On top of a tap-style valve handle, a small cover hides the fixing screw and stops it from coming out, yet comes off by hand for service. The handle's hub ends in a flat top 15.6 mm across before its edge rounding; this is the datum. From it, an M10 × 0.75 thread runs 6 mm down, and the screw's 8 mm head stops 4.9 mm below. The cover may add up to 5 mm of height. It is the face the user sees, gets splashed and wiped, and carries no load beyond finger pressure. Each of the 100,000 valves made in a year needs one.

Nothing here is wetted by the supply or heavily loaded, so the cap is turned in one piece from free-cutting brass C360 and plated in brushed nickel.

The shank is 4.5 mm long and ends 0.4 mm above the screw's head. The M4 screw, with its 0.7 mm pitch, can therefore back out by little more than half a turn.

Under the head, a relief 8.9 mm across and 1 mm wide clears the end of the thread, so the head seats flat on the hub. About 3 mm of full thread remains, some four turns, which is enough for a finger-tight cover.

The head is 14.6 mm across, just inside the hub's edge, and 3 mm high. A 1.1 mm chamfer softens the show face. The rim is plain, with no knurl or slot: it looks clean, but wet fingers have little to grip.

The part in FreeCAD (millimetres):

```python
"""Cap. Screwed in finger tight. Its shank ends just over the screw's head, and keeps the screw captive."""

import FreeCAD as App
import Part
from FreeCAD import Vector

CAP_D, CAP_H, CAP_CHAMFER, CAP_EDGE = 14.6, 3, 1.1, 0.2
CAP_THREAD_D = 10
CAP_SHANK = 4.5
CAP_RELIEF_D, CAP_RELIEF_W = 8.9, 1

thread_chamfer = (CAP_THREAD_D - CAP_RELIEF_D) / 2

# half section, as (radius, z)
section = [
    # thread
    (0, -CAP_SHANK),
    (CAP_THREAD_D / 2 - thread_chamfer, -CAP_SHANK),
    (CAP_THREAD_D / 2, -CAP_SHANK + thread_chamfer),
    (CAP_THREAD_D / 2, -CAP_RELIEF_W),
    # relief
    (CAP_RELIEF_D / 2, -CAP_RELIEF_W),
    (CAP_RELIEF_D / 2, 0),
    # head
    (CAP_D / 2 - CAP_EDGE, 0),
    (CAP_D / 2, CAP_EDGE),
    (CAP_D / 2, CAP_H - CAP_CHAMFER),
    (CAP_D / 2 - CAP_CHAMFER, CAP_H),
    (0, CAP_H),
]
points = [Vector(r, 0, z) for r, z in section]
profile = Part.Face(Part.makePolygon(points + points[:1]))

result = profile.revolve(Vector(0, 0, 0), Vector(0, 0, 1), 360)
Part.show(result)
```
